- Outer skin of an instrument's key panel: it covers 32 switches and leaves the displays visible.
- In mm, u to the right, v up. Recess: u -166 to 177, top v 31, lower edge an arc through (-166, -26.5), (0, -29), (177, -42).
- It is stuck on a clear film that seals the displays and has 9.5 holes at the keys.
- Switch stems, 3.5 across, stand 0.3 above the film. They click at 2.6 N and move 0.25.
- Arrow keys: 11 from (-56, 0), four ways. Number keys: u -30 + 14.5 i, i = 0 to 5, v 14/0/-14. Function keys: u 83 to 158 by 15, v -5; u 113 to 158, v -20.5.
- Displays: 72 x 40 at (-116, 0); 33 x 15 at (99, 15), (139, 15).
- Lamps, 2 across: (119, 11/15/19), (160, 18), (96/102, -17.5/-23.5), (90.5/105.5/120.5/135.5, 3.5).
- Wiped with ethanol; 800 a year.

The stems stand 0.3 mm proud of the film, yet move only 0.25 mm. A flat foil would press on every switch all the time. So each key is embossed by 0.5 mm, which leaves 0.2 mm of air over the stem. A finger then moves the foil 0.45 mm until the switch has closed.

The foil is 0.3 mm polyester: thin enough to give under a few newtons, and not harmed by ethanol. It is embossed hot over a form. The raised keys have 45° flanks, low enough for the film to follow without tearing.

Number keys are discs of 12 mm and function keys are 12 mm squares, so a finger can tell the groups apart. At a pitch of 14 mm the discs keep 2 mm of flat foil between them, where it is stuck down. The four arrow keys share one disc of 36 mm.

Display windows and lamp holes are die-cut right through, since the film below seals them; a router would round the windows' square corners. The outline stays 0.6 mm inside the recess, so the foil drops in without buckling.

The model, in build123d:

```python
"""Key foil."""

from build123d import *

FOIL = 0.3
PILLOW = 0.5
VIEW = (-116, 0)
VIEW_SIZE = (72, 40)
CURSOR = (-56, 0)
READOUTS, READOUT = [(99, 15), (139, 15)], (33, 15)
ROUND_KEYS = [(-30 + 14.5 * i, 14 * j) for j in (1, 0, -1) for i in range(6)]
SQUARE_KEYS = [(83 + 15 * i, v) for v, first in ((-5, 0), (-20.5, 2)) for i in range(first, 6)]
LAMPS = [(119, 11), (119, 15), (119, 19), (160, 18), (96, -17.5), (96, -23.5), (102, -17.5), (102, -23.5)] + [(u + 7.5, 3.5) for u, _ in SQUARE_KEYS[:4]]
CUT = Mode.SUBTRACT


def block(xs, ys, zs, mode=Mode.ADD):
    with Locations((xs[0], ys[0], zs[0])):
        Box(xs[1] - xs[0], ys[1] - ys[0], zs[1] - zs[0], align=Align.MIN, mode=mode)


def boss(d, z0, z1, at=((0, 0),), on=Plane.XY, mode=Mode.ADD):
    with Locations(*[on.location * Pos(u, v, (z0 + z1) / 2) for u, v in at]):
        Cylinder(d / 2, abs(z1 - z0), mode=mode)


def bore(d, z0, z1, at=((0, 0),), on=Plane.XY):
    boss(d, z0, z1, at, on, CUT)


def prism(shape, z0, z1, on=Plane.XY, mode=Mode.ADD, taper=0):
    extrude(on.offset(z0) * shape, z1 - z0, dir=on.z_dir, mode=mode, taper=taper)


def windows(w, h, at=((0, 0),), r=0):
    with BuildSketch() as shape, Locations(*at):
        RectangleRounded(w, h, r) if r else Rectangle(w, h)
    return shape.sketch


def arched(arc, *corners):
    """An arc through three points, closed by straight sides."""
    with BuildSketch() as shape:
        with BuildLine():
            ThreePointArc(*arc)
            Polyline(arc[-1], *corners, arc[0])
        make_face()
    return shape.sketch


def inset(shape, by):
    with BuildSketch() as smaller:
        add(shape)
        offset(amount=-by)
    return smaller.sketch


def key_window():
    return arched([(-166, -26.5), (0, -29), (177, -42)], (177, 31), (-166, 31))


def display_windows(z0, z1, size, at, play):
    prism(windows(size[0] + play, size[1] + play, [at]), z0, z1, mode=CUT)
    prism(windows(READOUT[0] + play, READOUT[1] + play, READOUTS), z0, z1, mode=CUT)
    bore(2, z0, z1, LAMPS)


def key_form(z):
    """All that lies under the embossed keys."""
    with BuildPart() as form:
        block((-180, 190), (-55, 45), (-10, z))
        for d, at in ((36, [CURSOR]), (12, ROUND_KEYS)):
            with Locations(*[(u, v, z + PILLOW / 2) for u, v in at]):
                Cone(d / 2, d / 2 - PILLOW, PILLOW)
        prism(windows(12, 12, SQUARE_KEYS, 3), z, z + PILLOW, taper=45)
    return form.part


embossed = True

with BuildPart() as foil:
    prism(inset(key_window(), 0.6), 0, FOIL + PILLOW * embossed)
    if embossed:
        add(key_form(FOIL), mode=Mode.INTERSECT)
        add(key_form(0), mode=CUT)
    display_windows(0, FOIL, VIEW_SIZE, VIEW, 0)

result = foil.part
```
